Cables reach the travelling robot of a benchtop handler through an energy chain, 14 mm wide with corners rounded to 2 mm, and 48.5 mm high over its loop, which this part carries and guides inside the cabinet. With x from the machine's middle, y rearward from the cabinet's front face and z up from the bench, it hangs from three posts whose undersides lie at z = 108, with M3 threads at x = -622.5, -190.5 and 202.5, y = 11.5; the chain's fixed end is screwed down at x = 20 on the same line, from where its leads go back to the controller on the rear panel, and its loop rolls as far left as x = -584. The front panels' inner face is at y = 2, and the robot's driving arm passes below at z = 51 and behind at y = 20, from where it reaches forward to the chain's upper run along the whole travel; 60 a year are needed.

The chain needs a floor to roll on and a wall to keep it off the front panels, while the robot's arm must reach it from behind all along the travel. A channel open to the rear does this. It is bent from 1.5 mm aluminium 5052-H32, 1193 mm long, and left bare, as it is hidden in the cabinet.

Inside it is 52 mm high, 3.5 mm more than the loop, and 15 mm deep, which leaves the 14 mm chain 0.5 mm on either side. Its rear edges end at y = 19, 1 mm short of the arm, and its underside at z = 53 is 2 mm above the arm's lower part. The web stands 0.5 mm behind the panels.

The upper flange has three 3.4 mm holes for the posts and a fourth for the chain's fixed end; the lower one is plain. The length takes in all three posts and the whole way of the chain's lower run, so the chain's floor has no joint for the links to catch on. It ends at x = 555, 3 mm short of the travel motor's mount, and the 352 mm beyond the last post sag by less than 0.1 mm.

The chain's fixed end hangs under the upper flange, on a 3.5 mm spacer and an M3 x 8 screw, so that its leads pass back above the arm. From a fixed end on the floor they would have to go back through the open rear, which an arm that drives the upper run sweeps from z = 51 to 90.5, and it would tear them as the robot goes right of the middle.

The arm must therefore drive the lower run. Its designer is asked to lower its forward reach until the underside is at z = 68, which holds the chain's moving end 1 mm clear of the floor. At the right-hand stop that end is 5 mm from the motor's mount, too close for its leads to turn there, so the arm must also give them a way down clear of the mount.

With the robot at the far left, the upper run hangs free for 580 mm, and the arm passes 17 mm below it. Whoever buys the chain is asked for one that carries its leads unsupported over that span and sags less than this.

The model, in CadQuery:

```python
"""Chain tray. A channel under the uprights, open to the rear, in which the energy chain rolls."""

import cadquery as cq

SECTION = 432
BEND_R = 2
UPRIGHT_X = 196.5
SECTIONS = [k * SECTION for k in (-1, 0, 1)]
UPRIGHTS = [x + s * UPRIGHT_X for x in SECTIONS for s in (-1, 1)]
TRAY_T, TRAY_X, TRAY_Y, TRAY_Z = 1.5, (-638, 555), (2.5, 19), (53, 108)  # the energy chain's channel
CHAIN_Y = 11.5
CHAIN_X = (20, -6)
CLEAR = {2.5: 2.9, 3: 3.4, 4: 4.5, 5: 5.5, 6: 6.6}

TRAY_SEAT, TRAY_POSTS = (6, CHAIN_Y), [UPRIGHTS[k] for k in (0, 2, 3)]

(x0, x1), (y0, y1), (z0, z1), t = TRAY_X, TRAY_Y, TRAY_Z, TRAY_T
channel = (
    cq.Workplane("XY", origin=(x0, y0 + t, z0 + t))
    .box(x1 - x0, y1 - y0 - t, z1 - z0 - 2 * t, centered=False)
    .edges("|X and <Y")
    .fillet(BEND_R)
)
tray = (
    cq.Workplane("XY", origin=(x0, y0, z0))
    .box(x1 - x0, y1 - y0, z1 - z0, centered=False)
    .edges("|X and <Y")
    .fillet(BEND_R + t)
    .cut(channel)
)

# screws to the uprights, in the top flange
tray = (
    tray.copyWorkplane(cq.Workplane("XY", origin=(0, 0, z1)))
    .pushPoints([(x + TRAY_SEAT[0], TRAY_SEAT[1]) for x in TRAY_POSTS])
    .hole(CLEAR[3], t)
)

# the chain's fixed end, in the top flange, so that its leads pass back above the arm
tray = (
    tray.copyWorkplane(cq.Workplane("XY", origin=(0, 0, z1)))
    .pushPoints([(CHAIN_X[0], CHAIN_Y)])
    .hole(CLEAR[3], t)
)

result = tray
```
